We need a cross member that carries an accessory rail on each side of a chair's backrest; two per chair, 300 a year. Take the underside of the backrest's steel pan, at mid-width, as datum. The rails are 25 x 10 mm with countersunk holes for M6. Their back faces stand 247 mm out and their centrelines 17 mm below the datum. Clamps hook behind them with lips 5 mm thick that overlap each edge by 3.5 mm. The frame's side plates, 8 mm thick with inner faces at 126, run lengthwise under the pan and cross the member; they are 15 mm deep at one position and 27 at the other. A guide block 78 wide and 21 deep lies under the pan in the middle. A plastic shell passes 39 mm below the datum there. Toward its sides it rises to 17 mm below, and from 222 mm outward it has a slot 16 mm wide for each end of the member. A coil holder on one rail reaches far beyond it, and puts up to 200 N and 10 N m on one end of the member.

One plate from rail to rail keeps both rails in line and needs no brackets, so I laser-cut it from 12 mm S355 and weld it to pan and side plates. The plate's edge is thick enough to tap M6 into each end.

Everything in its way is handled by the outline. It is notched 13 mm deep for the side plates, which are notched from below where they are deeper. It bridges the guide block with 15.5 mm of steel underneath and stays 2 mm above the shell, and its ends pass through the shell's slots with 2 mm on each side.

The weakest place near the load is at the side plate, 16 mm high: (10 + 200 x 0.12) N m over 512 mm³ is 66 MPa.

Each end narrows to a nose 16 mm high that stands 8 mm out. The rail sits on it, and the clamp's lips pass above, below and behind.

The part in build123d (millimetres):

```python
"""Back yoke. Carries both rails, and so the coil arm; it is halved into the sides and bridges the headrest's guide.

Drawn flat: X runs across the chair from mid-width, Y up, Z through the plate. The pan's underside lies at y = -13.
"""

import math
from collections import namedtuple
from build123d import *

Ear = namedtuple("Ear", "x y r")
UP = (0, 0, 1)
SIDES = (-1, 1)  # right first
PAN = 3
PLATE = 8
PAN_TOP = -10
BACK_UNDER, BACK_INNER = PAN_TOP - PAN, 126
BACK_RAIL_Y = 247
BACK_RAIL_Z = -30
YOKE_T = 12
YOKE_HALVING = -26
YOKE_FOOT = 229.5
YOKE_NOSE = (8, 16)  # stands the rail off, so that the lips of a clamp pass
YOKE_BELLY = [(45, -50, 60), (134, -42, 100), (222, YOKE_HALVING, 30)]
GUIDE_W = 78
GUIDE_H = 21


def at(point, normal=UP, across=None):
    return Location(Plane(origin=point, z_dir=normal, x_dir=across))


def outline(corners):
    rings = [(Vector(c[0], c[1]), c.r if isinstance(c, Ear) else 0) for c in corners]
    lines = []
    for (a, ra), (b, rb) in zip(rings, rings[1:] + rings[:1]):
        out = (b - a).normalized().rotate(Axis.Z, -math.degrees(math.acos((ra - rb) / (b - a).length)))
        lines.append((a + out * ra, b + out * rb))
    with BuildSketch() as sketch:
        with BuildLine():
            for (start, end), (following, _) in zip(lines, lines[1:] + lines[:1]):
                Line(start, end)
                if (following - end).length > 1e-6:
                    TangentArc(end, following, tangent=end - start)
        make_face()
        for corner in corners:
            if len(corner) == 3 and not isinstance(corner, Ear):
                fillet(sketch.vertices().sort_by_distance((*corner[:2], 0))[0], corner[2])
    return sketch.sketch if sketch.face().normal_at().Z > 0 else Sketch([-sketch.face()])


def drill(d, depth):
    Cylinder(d / 2, depth, align=(Align.CENTER, Align.CENTER, Align.MAX), mode=Mode.SUBTRACT)


def block(xs, ys, zs, mode=Mode.ADD):
    with Locations((min(xs), min(ys), min(zs))):
        Box(abs(xs[1] - xs[0]), abs(ys[1] - ys[0]), abs(zs[1] - zs[0]), align=Align.MIN, mode=mode)


shoulder, top, bottom = BACK_RAIL_Y - YOKE_NOSE[0], BACK_RAIL_Z + YOKE_NOSE[1] / 2, BACK_RAIL_Z - YOKE_NOSE[1] / 2
half = [*YOKE_BELLY, (YOKE_FOOT, YOKE_HALVING), (YOKE_FOOT, bottom, 2), (BACK_RAIL_Y, bottom, 1), (BACK_RAIL_Y, top, 1), (shoulder, top, 2), (shoulder, BACK_UNDER, 2)]
with BuildPart() as yoke:
    extrude(outline([(-y, *rest) for y, *rest in half[::-1]] + half), YOKE_T / 2, both=True)
    block((-GUIDE_W / 2 - 1, GUIDE_W / 2 + 1), (BACK_UNDER - GUIDE_H - 0.5, 0), (-YOKE_T, YOKE_T), Mode.SUBTRACT)
    for side in SIDES:
        block((side * (BACK_INNER - 0.15), side * (BACK_INNER + PLATE + 0.15)), (YOKE_HALVING, 0), (-YOKE_T, YOKE_T), Mode.SUBTRACT)
    with Locations(*[at((side * BACK_RAIL_Y, BACK_RAIL_Z, 0), (side, 0, 0)) for side in SIDES]):
        drill(6, BACK_RAIL_Y - YOKE_FOOT)

result = yoke.part
```
